Three of these hold a gearmotor's mounting plate at a fixed distance from a plate on a rover's side wall, in line with the wheel axle that the motor drives. Taking the motor plate's face toward the wall as zero, the wall plate's face lies at 115 mm. Both plates are 8 mm thick with reamed 12 mm holes on the pillar's axis, and a 3 mm wall with 9 mm holes backs the wall plate. Behind the motor plate, a washer 21 mm across and 4 mm thick, bored 8.4 mm, carries each screw's head over the 12 mm hole. The coupling between motor and axle bears 0.38 mm of offset. At peak torque the most loaded pillar takes 470 N sideways. A belt runs 19 mm from the nearest pillar's axis. Twelve are needed a year.

Alignment matters more than strength here. Held square at both ends, the pillar sees 470 × 57.5 = 27 N m. On a 20 mm bar with an M8 hole in its end that is 35 MPa, and the far end moves about 0.11 mm, well inside the coupling's 0.38. Aluminium 6061 is stiff enough, and 20 mm leaves 9 mm to the belt.

Each end has an 11.97 mm spigot that centres its plate without relying on screw clearance. The spigot is 7 mm long in an 8 mm plate, so a screw pulls the plate onto the shoulder and never bottoms on the spigot. An M8 thread, 19 deep, goes into each end.

The shoulders are 115 mm apart. All pillars are turned against one stop, because a difference in length between the three would tilt the motor.

CAD program (CadQuery, mm):

```python
"""Motor pillar."""

import cadquery as cq

PITCH = {3: 0.5, 4: 0.7, 5: 0.8, 6: 1, 8: 1.25, 10: 1.5}
TAP_DRILL = {4: 3.3, 5: 4.2, 6: 5, 8: 6.8}
BREAK = 0.5  # lead-in on turned edges
HALF = 203  # half the width of the tub
TUB_T = 3
PILOT_PLAY = 0.03  # of the spigots that line the motor up with its axle
DRIVE_PLATE_T = 8
DRIVE_PLATE_X = HALF - TUB_T - DRIVE_PLATE_T
MOTOR_X = 69
BRACKET_T = 8
PILLAR_D, PILLAR_SPIGOT, PILLAR_SPIGOT_L, PILLAR_TAP = 20, 12, 7, 19


def drilled_depth(d, depth):
    return depth + 3 * PITCH[d]


def tapped_hole(d, depth):
    """A blind thread, down from z = 0, with the tap drill's run-out and point."""
    core, floor = TAP_DRILL[d], drilled_depth(d, depth)
    return (
        cq.Workplane("XZ")
        .polyline([(0, -floor - 0.3 * core), (core / 2, -floor), (core / 2, -depth), (d / 2, -depth), (d / 2, 0), (0, 0)])
        .close()
        .revolve(360, (0, 0, 0), (0, 1, 0))
    )


PILLAR_L = DRIVE_PLATE_X - MOTOR_X - BRACKET_T

spigots = (
    cq.Workplane("XY", origin=(0, 0, -PILLAR_SPIGOT_L))
    .circle((PILLAR_SPIGOT - PILOT_PLAY) / 2)
    .extrude(PILLAR_L + 2 * PILLAR_SPIGOT_L)
    .faces("<Z or >Z")
    .chamfer(BREAK)
)
hole = tapped_hole(8, PILLAR_TAP)

pillar = (
    cq.Workplane("XY")
    .circle(PILLAR_D / 2)
    .extrude(PILLAR_L)
    .faces("<Z or >Z")
    .chamfer(BREAK)
    .union(spigots)
    .cut(hole.rotate((0, 0, 0), (1, 0, 0), 180).translate((0, 0, -PILLAR_SPIGOT_L)))
    .cut(hole.translate((0, 0, PILLAR_L + PILLAR_SPIGOT_L)))
)

result = pillar
```
